In our snake robot, each link's front end turns inside the fork of the link ahead. This piece closes the wiring side of that front end and must stay put when the cover behind it comes off.

From the joint's centre, x to the tail, the piece on the −z side:
- The fork's teeth, all within z = ±11, sweep a sphere of 28.5 mm radius. The wall behind them spans the piece's whole height and, ahead of the centre, sweeps one of 29 mm. Its cheek turns at z = −19.25.
- The servo is 28.5 mm wide, reaches x = −11.25 and z = −17, and has M2.5 side threads at x = 8.25, z = −6. Its 20.5 mm idler stands out to z = −19.
- A plug begins at x = 17.
- The main shell meets the piece at z = 0. It has 2 mm pins, standing 2.9 mm proud, at x = 8.25, y = ±17.2, and an M2 thread at x = −15.25, y = 0.
- The cover behind begins at x = 3.5. Its arms lap over the piece's flanks from y = ±19.7 outward, and the heads of the front servo screws seat on them.

Rungs can bear on it with 57 N. Make 72 a year, for dry rooms.

The spheres and the cheek fix the outside: a ball of 28 mm radius, 0.5 mm inside the teeth, cut flat at z = −18.5 so that the cheek passes with 0.75 mm. Only the top rear corners stand out of the ball, up to 30 mm from its centre; they begin at z = −15, past the teeth, which end at z = −11, and lie behind the joint's centre, out of the wall's reach.

I print it in ABS, dome up on the parting face. The wall is 1.8 mm, and two ribs of the same thickness cross the nose beside the servo to back the skin where a rung bears. Over the servo only 1.2 mm of roof fits. It has a 21.5 mm window for the idler and stops at x = 16.5, clear of the plug.

Two pads reach back along the servo's flanks. They hold the 2.1 mm dowel holes and let the front servo screws pass through, so those screws hold the cap as well. With the cover and those screws away, one sunk M2 screw in a 7.2 mm pillar at the nose still keeps it in place, and the dowels locate it.

The model, in CadQuery:

```python
"""Nose cap. Two dowels place it; its own screw and the servo's two front screws hold it."""

import cadquery as cq

BODY_R = 28
WALL = 1.8  # three beads
PLAY = 0.25  # round what lies in a printed pocket
PUSH = 0.1  # a side, where a piece is pushed into place and then screwed
LEAD_IN = 0.4
FAR = 60  # a cut that runs right through
SERVO_L = 46.5
SERVO_W = 28.5
SERVO_NOSE = 11.25  # axis to the near end
SERVO_MID = SERVO_L / 2 - SERVO_NOSE
SIDE_X = 32.25
SIDE_PITCH = 24
SIDE_Z = 6
SIDE_ROW = SIDE_X - SIDE_PITCH
HORN_D = 20.5
HORN_FACE = 19
NOSE_TOP = HORN_FACE - 0.5  # the flats over which the neighbour's cheeks turn
POCKET_TOP = NOSE_TOP - 1.2
CAP_ROOF_END = 16.5  # short of the bus plug
M2_CLEAR, M2_SINK, M25_CLEAR = 2.4, 4.4, 2.7
SIDE_SCREW_L = 10
SLIP = 0.1  # drilled holes lie so much over what slips in
SIDE_SEAT = SERVO_W / 2 + SIDE_SCREW_L - 2.5
CLOSE_SEAT = 8.5
DOWEL_D = 2
DOWEL_HOLE = 3.1
DOWEL_Y = 17.2
PILLAR_D = 7.2
PAD_L, PAD_H = 10, 10.5  # the pads that the side screws draw onto the servo
SEAM_X, LAP_Y = SIDE_ROW - PAD_L / 2, 19.6  # the nose cap ends ahead of the fins, and the cover's arms lap over its pads
NOSE_RIBS = (-7, SEAM_X - WALL / 2)  # across the nose, beside the servo
NOSE_SCREW = (-15.25, 0)
FRONT_DOWELS = [(SIDE_ROW, DOWEL_Y), (SIDE_ROW, -DOWEL_Y)]


def nose_body():
    """What belongs to the nose cap: the front of the ball, the front pads and the roof between them."""
    body = cq.Workplane("XY").sphere(BODY_R).intersect(
        cq.Workplane("XY", origin=(SEAM_X - FAR, 0, -NOSE_TOP)).box(FAR, 2 * FAR, NOSE_TOP, centered=(False, True, False))
    )
    for end, half_width in ((SEAM_X + PAD_L, LAP_Y), (CAP_ROOF_END, SERVO_W / 2)):
        body = body.union(
            cq.Workplane("XY", origin=(0, 0, -NOSE_TOP)).box(end, 2 * half_width, NOSE_TOP, centered=(False, True, False))
        )
    return body


def pillar():
    """A pillar round the closing screw, webbed out to the wall."""
    x, y = NOSE_SCREW
    return (
        cq.Workplane("XY")
        .center(x - BODY_R, y)
        .slot2D(2 * BODY_R + PILLAR_D, PILLAR_D)
        .extrude(FAR, both=True)
    )


def nose_room():
    """The hollow of the ball nose, less its ribs, front pads and pillar."""
    front_rib, rear_rib = NOSE_RIBS
    return (
        cq.Workplane("XY")
        .sphere(BODY_R - WALL)
        .intersect(
            cq.Workplane("XY", origin=(rear_rib - WALL / 2 - FAR, 0, 0))
            .box(FAR, 2 * FAR, 2 * POCKET_TOP, centered=(False, True, True))
        )
        .cut(cq.Workplane("XY", origin=(front_rib, 0, 0)).box(WALL, 2 * FAR, 2 * FAR))
        .cut(pillar())
    )


def servo_pocket():
    """The servo's pocket, less the pads that bear on its flanks."""
    pads = (
        cq.Workplane("XY")
        .pushPoints([(SIDE_ROW, way * ((SERVO_W + WALL) / 2 + PUSH)) for way in (1, -1)])
        .box(PAD_L, WALL, 2 * PAD_H)
    )
    return (
        cq.Workplane("XY", origin=(SERVO_MID, 0, 0))
        .box(SERVO_L + 2 * PLAY, SERVO_W + 2 * PLAY, 2 * POCKET_TOP)
        .cut(pads)
    )


lead_in = (
    cq.Workplane("XY", origin=(SERVO_MID, 0, 0))
    .rect(SERVO_L + 2 * (PLAY + LEAD_IN), SERVO_W + 2 * (PLAY + LEAD_IN))
    .extrude(2 * LEAD_IN, both=True, taper=45)
)
horn_window = cq.Workplane("XY").circle(HORN_D / 2 + 2 * PLAY).extrude(HORN_FACE, both=True)
side_holes = (
    cq.Workplane("XZ", origin=(SIDE_ROW, 0, -SIDE_Z))
    .circle(M25_CLEAR / 2)
    .extrude(SIDE_SEAT, both=True)
)
screw_hole = cq.Workplane("XY").pushPoints([NOSE_SCREW]).circle(M2_CLEAR / 2).extrude(BODY_R, both=True)
screw_sink = (
    cq.Workplane("XY", origin=(0, 0, -CLOSE_SEAT))
    .pushPoints([NOSE_SCREW])
    .circle(M2_SINK / 2)
    .extrude(-BODY_R)
)
# A dowel is pressed into the shell, and slips into cover or cap.
dowel_holes = (
    cq.Workplane("XY")
    .pushPoints(FRONT_DOWELS)
    .circle((DOWEL_D + SLIP) / 2)
    .extrude(DOWEL_HOLE, both=True)
)

result = (
    nose_body()
    .cut(nose_room())
    .cut(servo_pocket())
    .cut(lead_in)
    .cut(horn_window)
    .cut(side_holes)
    .cut(screw_hole)
    .cut(screw_sink)
    .cut(dowel_holes)
)
```
